A turntable's oil-filled reducer hangs through a steel plate, with its motor below. One part must close the oil room and carry the motor. Datum: the plate's underside, where it is milled for this part in a round recess 344 across and 2 deep; depths are downward, all on one axis.

- Plate: eight M8 threads on a 320 circle.
- Reducer body: 284 nominal, reaching down to 32. An O-ring in its side, at depth 14, needs a bore to seal in.
- Input shaft: 45 in diameter, sealed by a lip seal 45 × 62 × 8.
- Motor: face at depth 56, 110 pilot 4 high, four M8 screws on a 145 circle, reaching 13 in. It is 130 square and weighs 11 kg.
- Motor torque: 25 N m at peak.
- Motor and reducer must be in line.
- The oil must drain without taking the motor off.
- 50 a year.

Everything is round and on one axis, so I turn the part from aluminium 6061-T6. Bore, seal seat and motor pilot can then be kept true to each other. At 50 a year that avoids a pattern, and the loads are small.

It is a cup. The 284 bore takes the reducer's body, which centres it, and the O-ring seals there; a chamfer at the mouth lets the ring in unhurt. The floor lies at depth 34, 2 below the reducer. The wall is 9 thick, and a 14 mm flange, 338 across, takes the eight screws.

From floor to motor face is 22 mm. That holds the 62 seal seat on the oil side and the 110 pilot on the other. The motor's threads are 16 deep, so even with the drill's run-out they stay blind to the oil.

A threaded drain hole, M16 × 1.5, goes through the floor 115 from the axis, outside the motor's square.

The part in CadQuery (millimetres):

```python
"""Motor bell. Z points up from the floor under the turntable: the plate's milled underside, depth 0, is z = 526, and the motor's face is z = 470."""

import math
import cadquery as cq

COARSE = {8: 1.25}
CORE = {8: 6.8}
CLEAR = {8: 9}
DRILL_POINT = 118

WRIST_MOTOR_PILOT, WRIST_MOTOR_CIRCLE, WRIST_MOTOR_THREAD = 110, 145, 8
A3_REDUCER_BODY = 284
A3_REDUCER_FLANGE = (50, 80)
INPUT_SEAL = (45, 62, 8)
DISC_TOP = 670
DISC_THICK = 20
HUB_THICK = 25
HUB_UNDER = DISC_TOP - DISC_THICK - HUB_THICK
TABLE_SEAT, TABLE_SEAT_THICK = HUB_UNDER + 4 - A3_REDUCER_FLANGE[1], 23
TABLE_MOTOR_FACE = 470
BELL_TOP = TABLE_SEAT - TABLE_SEAT_THICK
BELL_FLOOR = BELL_TOP - 34

pilot_r = WRIST_MOTOR_PILOT / 2
body_r = A3_REDUCER_BODY / 2
seal_r = INPUT_SEAL[1] / 2

# Half section of (radius, height) points, chamfers included
MOTOR_BELL = [
    (26, TABLE_MOTOR_FACE + 4.5),
    (pilot_r, TABLE_MOTOR_FACE + 4.5),
    (pilot_r, TABLE_MOTOR_FACE + 0.8),
    (pilot_r + 0.8, TABLE_MOTOR_FACE),
    (151 - 6, TABLE_MOTOR_FACE),
    (151, TABLE_MOTOR_FACE + 6),
    (151, BELL_TOP - 14),
    (169 - 1, BELL_TOP - 14),
    (169, BELL_TOP - 14 + 1),
    (169, BELL_TOP - 1),
    (169 - 1, BELL_TOP),
    (body_r + 1, BELL_TOP),
    (body_r, BELL_TOP - 1),
    (body_r, BELL_FLOOR),
    (seal_r + 0.8, BELL_FLOOR),
    (seal_r, BELL_FLOOR - 0.8),
    (seal_r, BELL_FLOOR - INPUT_SEAL[2]),
    (26, BELL_FLOOR - INPUT_SEAL[2]),
]
bell = cq.Workplane("XZ").polyline(MOTOR_BELL).close().revolve(360, (0, 0, 0), (0, 1, 0))

# Clearance holes for the bell's screws
bell = (
    bell.copyWorkplane(cq.Workplane("XY", origin=(0, 0, BELL_TOP)))
    .polarArray(320 / 2, 0, 360, 8)
    .circle(CLEAR[8] / 2)
    .cutBlind(-14)
)

# Drain plug, M16 x 1.5 through the floor
bell = (
    bell.copyWorkplane(cq.Workplane("XY", origin=(0, 115, TABLE_MOTOR_FACE)))
    .circle(16 / 2)
    .cutBlind(22)
)

# Blind tapped holes for the motor, with the core drill's end and point
thread, depth = WRIST_MOTOR_THREAD, 16
core_r = CORE[thread] / 2
end = depth + 2 * COARSE[thread]
tapped = (
    cq.Workplane("XZ")
    .polyline([
        (0, 0),
        (thread / 2, 0),
        (thread / 2, depth),
        (core_r, depth),
        (core_r, end),
        (0, end + core_r / math.tan(math.radians(DRILL_POINT / 2))),
    ])
    .close()
    .revolve(360, (0, 0, 0), (0, 1, 0))
    .val()
)
result = (
    bell.copyWorkplane(cq.Workplane("XY", origin=(0, 0, TABLE_MOTOR_FACE)))
    .polarArray(WRIST_MOTOR_CIRCLE / 2, 45, 360, 4)
    .eachpoint(lambda loc: tapped.moved(loc), useLocalCoordinates=True, combine="cut")
)
```
